- Keeps a servo's circuit board from rattling, and its two soldered motor tabs from working loose, when a model car lands.
- The board's underside, which carries its chips, is 2.2 mm above the floor of the bottom cover. The motor's back bears on the board from above.
- Lengths from the middle of the case: motor axis at −10.25 mm, board's end at −18.2 mm.
- The motor's tabs stick out 1 mm under the board, 12.1 mm apart between their inner faces.
- Raised corners of the cover leave 9.8 mm between them beyond −14.9 mm.
- Fitted to the cover by hand before closing.
- 30,000 pieces a year.

The board is already stopped from above by the motor, so a soft spring from below is enough to hold it still. A piece of self-adhesive foam does this and takes up the height errors of cover, board and solder.

It is 3.2 mm thick when free. Closing the cover squeezes it to 2.2 mm, by about a third, so it still presses if the gap comes out a little larger. A chip over the pad squeezes it further: one 1 mm high, to 1.2 mm. So the foam must be soft and open-celled, and must not conduct.

The pad is 8 × 9 mm, with the 8 mm along the case and its middle at −13.7 mm. The 9 mm width passes between the cover's raised corners with 0.4 mm at each side, and stays 1.5 mm clear of the motor's tabs. 

The outline is a plain rectangle with 1 mm corners, cut from sheet with a steel-rule die. It sticks to the cover, so it can't shift during closing.

The model, in build123d:

```python
"""Foam pad. Drawn at its free thickness; the cover squeezes it by a third.

Its origin is in the middle of the face that sticks to the cover, at -13.7 mm from the middle of the case; x runs along the case.
"""

from build123d import *

FOAM_L = 8
FOAM_W = 9
FOAM_T = 3.2
FOAM_R = 1


def level(z, x=0, y=0):
    """The level plane at height z."""
    return Plane(origin=(x, y, z))


def oblong(length, width, z, x=0, y=0, radius=0):
    with BuildSketch(level(z, x, y)) as outline:
        RectangleRounded(length, width, radius) if radius else Rectangle(length, width)
    return outline.sketch


with BuildPart() as pad:
    extrude(oblong(FOAM_L, FOAM_W, 0, radius=FOAM_R), FOAM_T)

result = pad.part
```
